A clear plastic dome covers the camera on an inspection robot. This part presses the dome onto its drum and keeps water out to IP67. Heights count from the drum's top face.

- Dome: a flange 2 mm thick and 212 mm across; above it the dome rises with an outside of about 199 mm.
- Drum: 228 mm across, with twelve M3 threads, 4.6 mm deep, on a 221 mm circle.
- Seal: a 2 mm rubber cord in a groove 1.5 mm deep, under the flange at 102 mm radius. It must be squeezed evenly until the flange lies flat.
- The dome must not be cracked by overtightening, and it gets changed when scratched.
- It is an outer edge high on the robot, so it meets pipes and hands.

Ten a year.

The risk is in the plastic: screws through the flange, or a ring that bears on it alone, would crack it. So the ring has a step. Its outer part stands on the drum's metal, and a recess 2 mm deep, as deep as the flange is thick, holds the dome down. Once metal meets metal, more torque on the screws adds nothing to the flange. That fails if the flange is thicker than the recess is deep: the lip then lands on the plastic first, and the screws pull on it. So the recess is turned 2.00 to 2.05 mm deep, and every dome's flange, spares too, is gauged at 1.95 to 2.00 mm and faced down if it is thicker. At worst the cord then lifts the flange 0.1 mm off the drum, and is still squeezed by 0.4 mm, or 20%.

The recess is 213 mm across, 0.5 mm clear of the flange all round. The bore is 200 mm, so the lip covers 6 mm of flange, right above the seal, and still clears the dome's wall.

At 6 mm thick the ring stays stiff across the 58 mm between screws and presses the cord evenly. The M3 screws are countersunk, so 10 mm ones reach 4 mm into the drum and nothing stands up. It is turned from 6061 tube, 231 mm across, with its top outer edge chamfered 1 mm, then countersunk in a jig.

The part in build123d (millimetres):

```python
"""Dome ring."""

import math
from functools import cache
from build123d import *

LEAD = 0.5
CLEAR = {2.5: 2.9, 3: 3.4, 4: 4.5, 5: 5.5, 6: 6.6, 8: 9}  # ISO 273


def polar(centre, r, angle):
    return centre[0] + r * math.cos(math.radians(angle)), centre[1] + r * math.sin(math.radians(angle))


def ring_of(r, count, start=0, centre=(0, 0)):
    return [polar(centre, r, start + 360 * k / count) for k in range(count)]


DRUM_R = 114
RIM_SCREW_R = 110.5
RING_SCREWS = 12
DOME_R = 99
DOME_T = 2
DOME_FLANGE_R = 106
RING_T = 6
UP = (0, 0, 1)


def section(*points):
    """Half a round piece, for revolving: corners (r, z), or (r, z, chamfer)."""
    line = []
    for before, (r, z, *cut), after in zip([points[-1], *points], points, [*points[1:], points[0]]):
        here = Vector(r, z)
        line += [here + (Vector(*p[:2]) - here).normalized() * cut[0] for p in (before, after)] if cut else [here]
    with BuildSketch(Plane.XZ) as sketch:
        Polygon(*line, align=None)
    return sketch.sketch


def facing(point, way=UP):
    return Plane(origin=point, z_dir=way).location


def level(points, z, way=UP):
    """Places at points (x, y) on a face at height z that looks along way."""
    return [facing((x, y, z), way) for x, y in points]


def drill(hole, places):
    add([place * hole for place in places], mode=Mode.SUBTRACT)


@cache
def hole_of(*profile):
    with BuildPart() as hole:
        revolve(section((0, 0), *profile), Axis.Z)
    return hole.part


def sunk(size, depth, below=0):
    """For an ISO 10642 screw."""
    head, r = 1.12 * size + below, CLEAR[size] / 2
    return hole_of((head, 0), (r, r - head), (r, -depth), (0, -depth))


DOME_RING = ring_of(RIM_SCREW_R, RING_SCREWS, 15)


@cache
def make_dome_ring():
    with BuildPart() as part:
        revolve(section((DOME_FLANGE_R + 0.5, 0), (DRUM_R + 1.5, 0, LEAD), (DRUM_R + 1.5, RING_T, 1), (DOME_R + 1, RING_T, LEAD), (DOME_R + 1, DOME_T, LEAD), (DOME_FLANGE_R + 0.5, DOME_T)), Axis.Z)
        drill(sunk(3, RING_T), level(DOME_RING, RING_T))
    return part.part


result = make_dome_ring()
```
